A fitter uses this pin to set a robot arm's zero position: with the arm hanging down, it passes through a slot 5 H7 wide in the arm and into a 5 H7 hole in the fixed bracket, both 40 mm from the shoulder. Measured from the floor of a 10 mm pocket that leads to the slot, the slot ends at 6 mm and the bracket's hole runs from 15 to 29 mm; the pocket itself is about 8 mm deep, and the elbow, 160 mm from the shoulder, must come back within 0.25 mm either way. Between uses the pin screws into an M8 thread, 15 mm long, with a 6.8 mm hole beyond it to a depth of 42 mm, and one pin goes with each of 100 robots a year.

The nose must keep its size through years of use, so the pin is turned from 420 stainless, and the nose alone is hardened and ground to 5 g6. Each fit then has at most 0.024 mm of play. If the arm pushes the pin askew in the bracket's hole, the slot can lie about 0.05 mm off, which is 0.05 × 160/40 = 0.2 mm at the elbow.

The nose is 26 mm long. When the step behind it meets the pocket's floor, the tip stands 11 mm inside the bracket's hole. A 1.5 mm taper leads it in, and a relief at its root gives the grinding wheel room to run out.

Behind it comes 12 mm of M8 for storage, which passes freely into the 10 mm pocket and keeps the grip clear of the arm. Nose and thread together are 38 mm long, short of the 42 mm hole. The grip is 15 mm thick and 16 mm long, with flats 13 mm across in case it sticks.

The model, in OpenSCAD:

```openscad
// Setting pin. The face of its grip is z = 0, and its ground nose points up. A 13 mm spanner fits the grip.

$fn = 96;
eps = 0.01;

SIDES = [1, -1];                            // of the grip: each has a flat
PITCH = 1.25;
RELIEF_R = 0.8;                             // in the corners of the reliefs of hardened pieces
ZERO_D = 5;
POST_D = 15;
POST_FLATS = 13;
POST_TAP = 8;
NOSE_PLAY = 0.008;                          // g6: 0.004 to 0.024 of play in H7
NOSE_L = 26;
NOSE_LEAD = 1.5;
NOSE_RELIEF_D = 4.4;
NOSE_RELIEF_L = 2;
CENTRE_D = 2;
STOW_L = 12;
STOW_RELIEF_D = 6.2;
STOW_RELIEF_L = 2.8;
GRIP_L = 16;
GRIP_FLATS_L = 8;
GRIP_EDGE = 1;

nose = ZERO_D - NOSE_PLAY;
start = PITCH * 0.7;
end = STOW_L + NOSE_L;
point = nose - 2 * NOSE_LEAD * tan(20);

// Half the section of a round piece about z, from [diameter, z] corners.
module section(points) {
    polygon([for (p = points) [p[0] / 2, p[1]]]);
}

// Half the section of a groove with round corners, down to that diameter.
module relief(d, start, length) {
    translate([d / 2, start])
        hull() {
            for (y = [RELIEF_R, length - RELIEF_R])
                translate([RELIEF_R, y])
                    circle(RELIEF_R);
            translate([RELIEF_R, 0])
                square([2 * d - RELIEF_R, length]);
        }
}

difference() {
    rotate_extrude()
        difference() {
            section([
                [0, end - CENTRE_D / 2 / tan(30)],
                [CENTRE_D, end],
                [point, end],
                [nose, end - NOSE_LEAD],
                [nose, STOW_L],
                [POST_TAP - 2 * start, STOW_L],
                [POST_TAP, STOW_L - start],
                [POST_TAP, 0],
                [POST_D, 0],
                [POST_D, GRIP_EDGE - GRIP_L],
                [POST_D - 2 * GRIP_EDGE, -GRIP_L],
                [0, -GRIP_L]
            ]);
            relief(STOW_RELIEF_D, 0, STOW_RELIEF_L);
            relief(NOSE_RELIEF_D, STOW_L, NOSE_RELIEF_L);
        }

    for (s = SIDES)
        translate([-POST_D / 2, s * (POST_FLATS + POST_D) / 2 - POST_D / 2, -GRIP_L - eps])
            cube([POST_D, POST_D, GRIP_FLATS_L + eps]);
}
```
